Carries an optical encoder's board over its code disc and keeps bearing grease off the optics. Datum: floor of the bracket's recess z = 0, angles from +x.
- Bracket: round recess 42.4 across, 3.8 deep. Hole 2.05 at radius 18.6, 35 degrees, to set the angle. M2 threads at radius 17.8, at 55, 125 and 270 degrees.
- Board: 41 across, underside at z = 13.5, holes over the same threads. Locating holes of 1.6 at radius 18.6, 35 and 215 degrees.
- Turning parts: hub 15 across, disc 28 across from z = 10 to 11. The read head's gap of 1.5 must hold when warm.
- On the bracket: a bearing plate up to z = 2.2, 30 across, with ears and screws at (±17.5, 0) up to z = 3.6, and a screw 6 across at (-1.4, 19.9) up to z = 2.8.
- About 95 C. 20,000 a year.

The board's height sets the reading gap, so the material must hardly move at 95 C. PPS with 40 percent glass grows by about 0.02 over this height. It is moulded in one piece, and the mould opens along the shaft without slides.

The part is a tube 42.2 across and 13.5 high with a wall of 1.4, which the draft thins to 1.2 at the top. A deck across it from z = 5 to 6.5 separates bearing and optics. Its hole of 16 leaves only 0.5 round the hub. The deck clears the screws below by 1.4 and the disc above by 3.5.

Three pillars of 4.8 inside the wall take the M2 screws, which clamp board and holder to the bracket together. A peg of 1.9 under the foot sets the angle, and two of 1.5 on top place the board.

The ears and the third screw reach under the wall, so the foot has three notches, 9 wide and 4 high. Their sides lean by 5 degrees, because the mould's halves shut along them and would wear on upright faces.

The model, in FreeCAD:

```python
"""Encoder holder. A tube that carries the board, with a deck that keeps bearing grease from the optics."""

import FreeCAD as App
import Part
from FreeCAD import Vector
from math import acos, atan2, cos, degrees, hypot, radians, sin, tan

SQUARE = 60
MOULD_DRAFT = 1
M2_CLEAR = 2.4
HOLDER_BORE = 42.4
LUG_SCREW = (3.8, 19.6)
TEETH = 12
RETAINER_SCREW_R = 17.5
HOLDER_H, HOLDER_WALL, HOLDER_PLAY, DECK_FROM, DECK_HOLE, NOTCH_W, NOTCH_H = 13.5, 1.5, 0.2, 5, 16, 9, 4
HOLDER_DRAFT, HOLDER_BLEND, PILLAR_BLEND, NOTCH_LEAN = 0.8, HOLDER_WALL / 2, 1, 5
PILLAR_R, PILLAR_D, PILLAR_ANGLES = 17.8, 4.8, (55, 125, 270)
PEG_R = 18.6
PEG_ANGLES = (35, 215)
PEG_BOSS_D = 3.2
PEG_D = 1.5
PEG_L = 1.5
FOOT_PEG_D = 1.9
HALF = SQUARE / 2
SLOT_ANGLE = 180 / TEETH
DECK_TO = DECK_FROM + HOLDER_WALL
HOLDER_R = (HOLDER_BORE - HOLDER_PLAY) / 2
UP = Vector(0, 0, 1)


def polar(r, angle):
    return r * cos(radians(angle)), r * sin(radians(angle))


def turned(x, y, angle):
    a = radians(angle)
    return x * cos(a) - y * sin(a), x * sin(a) + y * cos(a)


def slope(length, angle):
    return length * tan(radians(angle))


RETAINER_SCREWS = [(RETAINER_SCREW_R, 0), (-RETAINER_SCREW_R, 0)]
PILLARS = [polar(PILLAR_R, angle) for angle in PILLAR_ANGLES]
PEGS = [polar(PEG_R, angle) for angle in PEG_ANGLES]
EARTH_POINT = turned(*LUG_SCREW, SLOT_ANGLE)


def level(shape, z):
    """The edges that lie in the plane z."""
    return [edge for edge in shape.Edges if all(abs(v.Z - z) < 0.001 for v in edge.Vertexes)]


def holder_notches():
    """Room for the retainer's ears and the earth screw. The sides lean, because the mould's halves shut along them."""
    notches = []
    for x, y in (*RETAINER_SCREWS, EARTH_POINT):
        start = hypot(x, y) - NOTCH_W / 2
        foot = NOTCH_W / 2
        top = foot - slope(NOTCH_H, NOTCH_LEAN)
        corners = [(-foot, 0), (foot, 0), (top, NOTCH_H), (-top, NOTCH_H), (-foot, 0)]
        profile = Part.makePolygon([Vector(start, across, z) for across, z in corners])
        notch = Part.Face(profile).extrude(Vector(HALF, 0, 0))
        long_edges = [edge for edge in level(notch, NOTCH_H) if abs(edge.Length - HALF) < 0.001]
        notch = notch.makeFillet(HOLDER_BLEND, long_edges)
        notches.append(notch.rotated(Vector(0, 0, 0), UP, degrees(atan2(y, x))))
    return notches


def room_arcs():
    """The hollow's outline at the deck, as (centre, radius, from angle, to angle, 1 if draft widens the arc or -1)."""
    wall = HOLDER_R - HOLDER_WALL
    blend_r = wall - PILLAR_BLEND
    posts = [(angle, PILLAR_R, PILLAR_D / 2) for angle in PILLAR_ANGLES]
    posts += [(angle, PEG_R, PEG_BOSS_D / 2) for angle in PEG_ANGLES]
    arcs, gaps = [], []
    for angle, r, post in sorted(posts):
        # The blends touch the wall at angle -+ side, and the post where their centres line up with its own.
        reach = post + PILLAR_BLEND
        side = degrees(acos((blend_r**2 + r**2 - reach**2) / (2 * blend_r * r)))
        x, y = polar(blend_r, side)
        turn = degrees(atan2(y, r - x))
        arcs += [
            (polar(blend_r, angle - side), PILLAR_BLEND, angle - side, angle + turn, 1),
            (polar(r, angle), post, angle + 180 - turn, angle + 180 + turn, -1),
            (polar(blend_r, angle + side), PILLAR_BLEND, angle - turn, angle + side, 1),
        ]
        gaps.append((angle - side, angle + side))
    for (_, start), (end, _) in zip(gaps, gaps[1:] + gaps[:1]):
        arcs.append(((0, 0), wall, start, end if end > start else end + 360, 1))
    return arcs


def holder_room(floor, depth):
    """The hollow on one side of the deck. Wall, pillars and deck blend into each other."""
    widening = slope(depth, HOLDER_DRAFT)
    faces, inner, outer = [], [], []
    for (x, y), r, start, end, way in room_arcs():
        centre, far_centre = Vector(x, y, floor), Vector(x, y, floor + depth)
        far_r = r + way * widening
        inner.append(Part.makeCircle(r, centre, UP, start, end))
        outer.append(Part.makeCircle(far_r, far_centre, UP, start, end))
        line = Part.makeLine(centre + Vector(*polar(r, start), 0), far_centre + Vector(*polar(far_r, start), 0))
        faces.append(line.revolve(centre, UP, end - start))
    for edges in (inner, outer):
        faces.append(Part.Face(Part.Wire(Part.sortEdges(edges)[0])))
    room = Part.Solid(Part.Shell(faces))
    return room.makeFillet(HOLDER_BLEND, level(room, floor))


holder = Part.makeCone(HOLDER_R, HOLDER_R - slope(HOLDER_H, HOLDER_DRAFT), HOLDER_H)
# The hollow below the deck mirrors the one above, and runs out through the foot.
upper_room = holder_room(DECK_TO, HOLDER_H - DECK_TO)
lower_room = upper_room.mirror(Vector(0, 0, (DECK_FROM + DECK_TO) / 2), UP)
holder = holder.cut(upper_room).cut(lower_room)
holder = holder.cut(Part.makeCylinder(DECK_HOLE / 2, HOLDER_H))
for x, y in PILLARS:
    top_r = M2_CLEAR / 2 + slope(HOLDER_H, 0.6 * MOULD_DRAFT)
    holder = holder.cut(Part.makeCone(M2_CLEAR / 2, top_r, HOLDER_H, Vector(x, y, 0)))
for notch in holder_notches():
    holder = holder.cut(notch)
# One peg clocks it on the bracket, and two place the board.
pegs = [Part.makeCylinder(FOOT_PEG_D / 2, PEG_L, Vector(*PEGS[0], -PEG_L))]
pegs += [Part.makeCylinder(PEG_D / 2, PEG_L, Vector(x, y, HOLDER_H)) for x, y in PEGS]
holder = holder.multiFuse(pegs).removeSplitter()
holder = holder.makeChamfer(0.3, level(holder, -PEG_L) + level(holder, HOLDER_H + PEG_L))

result = holder
Part.show(result)
```
